On the front of a gantry's welded beam, with a 5 mm wall, a guide rail and a gear rack run side by side and need one true seat. Measured down from the rail's centreline, the rail's lower flank is at 14 mm, the rack's back at 42, its screws at 52 and its tooth roots at 61.5; the beam's top edge is 20 mm above, rounded to a 10 mm radius. The rail is 28 wide and 3,000 long, with M8 screws every 80 mm. The rack is two butted lengths of 1,357 mm, their joint 135 mm left of the rail's middle, each with twelve M6 screws at 113 mm and a 6 mm pin in its middle. In a quick stop one guide block presses the rail down with up to 3.8 kN, and the pinion pushes the rack up with 1.1 kN. Forty a year.

Rail and rack push towards each other, the rail down and the rack up. One raised land between them can therefore locate both. It is 28 mm wide, exactly the space from rack back to rail flank, and stands 3 mm above the seats.

The pad is S235 bar, 3,040 × 80 mm, welded to the beam. Its top 8 mm overhangs the beam's rounded corner, so the upper weld has to fill a gap that opens to 4 mm. Seats and land are milled only after welding and stress relief, because the heat would pull a finished seat out of line. The finished seats are 12 mm thick, which gives the M8 screws 11 mm of thread that the 5 mm wall alone couldn't offer.

The width ends 62 mm below the rail's centreline, level with the tooth roots, so the rack's whole body is backed. The pad runs 20 mm past the rail at each end. Thread and pin holes follow the two neighbours' patterns.

CAD program (OpenSCAD, mm):

```openscad
// Upper pad, seen from the beam's front: x runs right from the rail's middle, y up from 22 mm below the rail's centreline, z out from the weld face.

$fn = 96;
eps = 0.1;

PAD_T = 12;
SHOULDER = 3;  // rails and racks are pushed against milled shoulders
RAIL_X = 1892;
RAIL_Y = 155;
UPPER_PAD_W = 80;
UPPER_PAD_Y = 133;
PAD_L = 3040;

// profile rail 30
RAIL_L = 3000;
RAIL_W = 28;
RAIL_PITCH = 80;
RAIL_SCREW = 8;

MODULE = 2;
TOOTH = PI * MODULE;
RACK_TEETH = 216;
RACK_SCREWS = 12;
RACK_SCREW = 6;
X_RACKS = 2;
RACK_L = RACK_TEETH * TOOTH;
RACK_SIDE = 24;
RACK_SCREW_PITCH = 113;
RACK_HOLE_Y = -12;
RACK_BACK = RACK_SIDE - MODULE;  // from the pitch line
RACK_Y = 91;  // pitch line
UPPER_LAND = [RACK_Y + RACK_BACK - UPPER_PAD_Y, RAIL_Y - RAIL_W / 2 - UPPER_PAD_Y];  // the rack lies under it and the rail on it
SPRING_PIN = 6;
CARRIAGE_X = 1790;
X_PINION = -184;
X_RACK_X = CARRIAGE_X + X_PINION + 24 * TOOTH;

module row(pitch, count) {
    for (i = [0 : count - 1])
        translate([(i - (count - 1) / 2) * pitch, 0, 0])
            children();
}

module drill(d) {
    translate([0, 0, -eps])
        cylinder(d = d, h = PAD_T + 2 * eps);
}

module rail_holes() {
    row(RAIL_PITCH, floor((RAIL_L - 18) / RAIL_PITCH) + 1)
        drill(RAIL_SCREW);
}

// The screws of a rack, and the pin in the middle of each length.
module rack_holes() {
    row(RACK_L, X_RACKS) {
        row(RACK_SCREW_PITCH, RACK_SCREWS)
            drill(RACK_SCREW);
        drill(SPRING_PIN);
    }
}

module pad() {
    translate([-PAD_L / 2, -UPPER_PAD_W / 2, 0])
        cube([PAD_L, UPPER_PAD_W, PAD_T]);
    translate([-PAD_L / 2, UPPER_LAND[0], 0])
        cube([PAD_L, UPPER_LAND[1] - UPPER_LAND[0], PAD_T + SHOULDER]);
}

difference() {
    pad();
    translate([0, RAIL_Y - UPPER_PAD_Y, 0])
        rail_holes();
    translate([X_RACK_X - RAIL_X, RACK_Y - RACK_HOLE_Y - UPPER_PAD_Y, 0])
        rack_holes();
}
```
